An electrical cabinet rolls out of a machine base on two upright telescopic slides. Each slide must be held up from the base's floor. Datum: the slide's mounting face (x = 0, the cabinet on the +x side), the floor (z = 0) and the slide's middle (y = 0).

- Slide: 660 mm long, 76 mm high and 19 mm thick, centred at z = 64. It is held by M5 screws at y ±100 and ±290.
- Floor: M8 threads at x = 40, y ±100 and ±290.
- From x = 19 on, the cabinet passes 19 mm above the floor.
- Only 6 mm is free behind the mounting face.
- Load per side: 640 N, acting 780 mm in front of the middle when the cabinet is out.
- Needed: 60 a year.

With 6 mm behind the slide and 19 mm under the cabinet, the part has to be thin. I fold an angle from 5 mm S235, 660 mm long like the slide. The upright is 102 mm high and reaches the slide's top edge; the foot runs under the cabinet to x = 60. An M8 button head on it ends about 9.4 mm above the floor, well below the cabinet.

Pulled out, the cabinet tips the bracket about its front end at y = 330. If the rearmost foot screw alone resists, it takes 640 × (780 − 330) / (330 + 290) = 465 N, little for an M8.

The upright is tapped M5 through its 5 mm, because no nut would fit behind it. Laser cutting and one fold make the part. Zinc plating keeps the threads usable.

The model, in FreeCAD:

```python
"""Runner bracket. Z = 0 lies on the frame's floor, X = 0 is the face for the slide"""

import math
import FreeCAD as App
import Part
from FreeCAD import Vector

CLEAR = {2.5: 2.9, 3: 3.4, 4: 4.5, 5: 5.5, 6: 6.6, 8: 9, 10: 11, 12: 13.5}  # ISO 273
SOLE = 90
FLOOR = 24
RUNNER = dict(long=660, wide=76, z=178, screws=(-290, -100, 100, 290), bracket=5, foot=60, foot_screw=40)  # upright three-member slides


def bend(start, end, radius):
    """A quarter bend about the hinge, from start to end in the section's plane."""
    middle = hinge - Vector(1, 0, 1) * (radius * math.sqrt(0.5))
    return Part.Arc(start, middle, end).toShape()


t, half, z = RUNNER["bracket"], RUNNER["long"] / 2, RUNNER["z"] - SOLE - FLOOR
foot, top = RUNNER["foot"], z + RUNNER["wide"] / 2
hinge = Vector(t, -half, 2 * t)

# Section of the bent sheet
inner = [Vector(foot, -half, t), Vector(t, -half, t), Vector(0, -half, 2 * t), Vector(0, -half, top)]
outer = [Vector(-t, -half, top), Vector(-t, -half, 2 * t), Vector(t, -half, 0), Vector(foot, -half, 0)]
section = Part.Wire([
    Part.makeLine(inner[0], inner[1]),
    bend(inner[1], inner[2], t),
    Part.makeLine(inner[2], inner[3]),
    Part.makeLine(inner[3], outer[0]),
    Part.makeLine(outer[0], outer[1]),
    bend(outer[1], outer[2], 2 * t),
    Part.makeLine(outer[2], outer[3]),
    Part.makeLine(outer[3], inner[0]),
])
bracket = Part.Face(section).extrude(Vector(0, RUNNER["long"], 0))

# Rounded corners of the foot
corners = [e for e in bracket.Edges if abs(e.CenterOfMass.x - foot) < 1e-3 and abs(e.Length - t) < 1e-3]
bracket = bracket.makeFillet(5, corners)

holes = []
for y in RUNNER["screws"]:
    holes.append(Part.makeCylinder(CLEAR[8] / 2, t + 2, Vector(RUNNER["foot_screw"], y, -1)))
    # A thread, plain at its major diameter
    holes.append(Part.makeCylinder(5 / 2, t + 2, Vector(-t - 1, y, z), Vector(1, 0, 0)))

result = bracket.cut(holes)
Part.show(result)
```
